A moulded connection box on a blower needs its cover. The box is 83 square with corners of radius 9 and walls of 2.5.

Its rim is stepped. Measured from the box's underside, it lies 19 high on one side and 44 on the other, with a slope between, from 28 on the low side of the middle to 22 on the high side. Two bosses for 2.9 self-tapping screws, 13 long, stand at the rim, 35.5 either side of the middle, one at each level.

A soft silicone frame, 1.75 thick, lies on the rim and seals when squeezed to 1.4. The capacitor inside reaches 44 above the underside.

It is outdoors, to IP54, with 230 V inside, and is opened by hand for wiring. Both screws should be the same.

The lid follows the stepped rim, so its skirt is 35 high on one side and 10 on the other, under one flat top. That leaves about 9 above the capacitor. It is moulded in PA6-GF30 V0, which insulates and resists fire, with 2.5 walls and 1.5 degrees of draft.

From the top, the lower screw would have to be 25 longer than the upper one. Instead, each screw sits in a notch, 6.4 wide at its foot and open to the side, with a floor 3 thick just above the rim. The same 13 long screw then serves both, and the notch's own wall keeps the inside closed.

Under each screw is a stop, 5 across and 1.4 high. It meets the boss when the silicone is squeezed by a fifth, so a heavy hand cannot crush the seal. A small raised edge runs along the seam.

The part in OpenSCAD (millimetres):

```openscad
/* Fan box lid. On the closed box, z = 0 lies 37.4 above the box's underside: 36, and 1.4 of squeezed seal. The rim's high side is at +x. */

$fn = 96;

DRAFT = 1.5;
FANBOX = 83;
FANBOX_R = 9;
FANBOX_H = 36;
FANBOX_LID_H = 18;
FANBOX_WALL = 2.5;
FANBOX_SEAM = [[-28, -17], [22, 8]];
FANBOX_LIP = 2;
FANBOX_NOTCH = 6.4;
FANBOX_SCREW_X = 35.5;
FANBOX_STOP_R = 2.5;
FANBOX_GAP = 1.4;
eps = 0.01;

// The lid's two screws, on the seam.
FANBOX_SCREWS = [
    [-FANBOX_SCREW_X, 0, FANBOX_SEAM[0][1]],
    [FANBOX_SCREW_X, 0, FANBOX_SEAM[1][1]]
];

function lean(height, angle = DRAFT) = height * tan(angle);

module rounded(size, radius) {
    offset(r = radius)
        square(size - 2 * radius, center = true);
}

// All on the lid's side of the stepped seam, from a little past it.
module fan_box_side(past = 0) {
    low = FANBOX_SEAM[0];
    high = FANBOX_SEAM[1];
    rotate([90, 0, 0])
        linear_extrude(2 * FANBOX, center = true)
            polygon([
                [-FANBOX, low[1] + past],
                [low[0], low[1] + past],
                [high[0], high[1] + past],
                [FANBOX, high[1] + past],
                [FANBOX, FANBOX],
                [-FANBOX, FANBOX]
            ]);
}

// Lid as a solid that runs past the seam, or with an inset the room in it.
module fan_box_body(inset = 0) {
    start = FANBOX_SEAM[0][1] - 1;
    end = FANBOX_LID_H - inset;
    radius = FANBOX_R - inset;
    round_r = 3.5 - inset;
    round_x = radius - lean(end - round_r - start) - round_r / cos(DRAFT);
    corner = FANBOX / 2 - FANBOX_R;
    steps = 24;

    hull()
        for (x = [-corner, corner], y = [-corner, corner])
            translate([x, y, 0])
                rotate_extrude()
                    polygon(concat(
                        [[0, start], [radius, start]],
                        [for (i = [0:steps])
                            let (a = DRAFT + (90 - DRAFT) * i / steps)
                            [round_x + round_r * cos(a), end - round_r + round_r * sin(a)]],
                        [[0, end]]
                    ));
}

// The outside of the lid, with the lip along the seam.
module fan_box_shell() {
    intersection() {
        union() {
            difference() {
                linear_extrude(2 * FANBOX_H, center = true)
                    rounded(FANBOX + 2, FANBOX_R + 1);
                fan_box_side(FANBOX_LIP);
            }
            fan_box_body();
        }
        fan_box_side();
    }
}

// The notch for a screw, open to the side; its width and its floor are given at the seam.
module fan_lid_notch(screw, width, floor_z) {
    top = FANBOX_LID_H + eps - screw[2];
    hull()
        for (out = [0, 10])
            translate(screw + [sign(screw[0]) * out, 0, floor_z])
                cylinder(
                    h = top - floor_z,
                    r1 = width / 2 + lean(floor_z, 1),
                    r2 = width / 2 + lean(top, 1)
                );
}

module fan_lid_room() {
    difference() {
        fan_box_body(FANBOX_WALL);
        for (screw = FANBOX_SCREWS)
            fan_lid_notch(screw, FANBOX_NOTCH + 2 * FANBOX_WALL, -2);
    }
}

difference() {
    union() {
        difference() {
            fan_box_shell();
            fan_lid_room();
            for (screw = FANBOX_SCREWS)
                fan_lid_notch(screw, FANBOX_NOTCH, 3);
        }
        // stops that the screws clamp, through the gasket
        for (screw = FANBOX_SCREWS)
            translate(screw - [0, 0, FANBOX_GAP])
                cylinder(h = FANBOX_GAP + eps, r = FANBOX_STOP_R);
    }
    for (screw = FANBOX_SCREWS)
        translate(screw)
            cylinder(h = 6 + 2 * eps, r = 3.2 / 2, center = true);
}
```
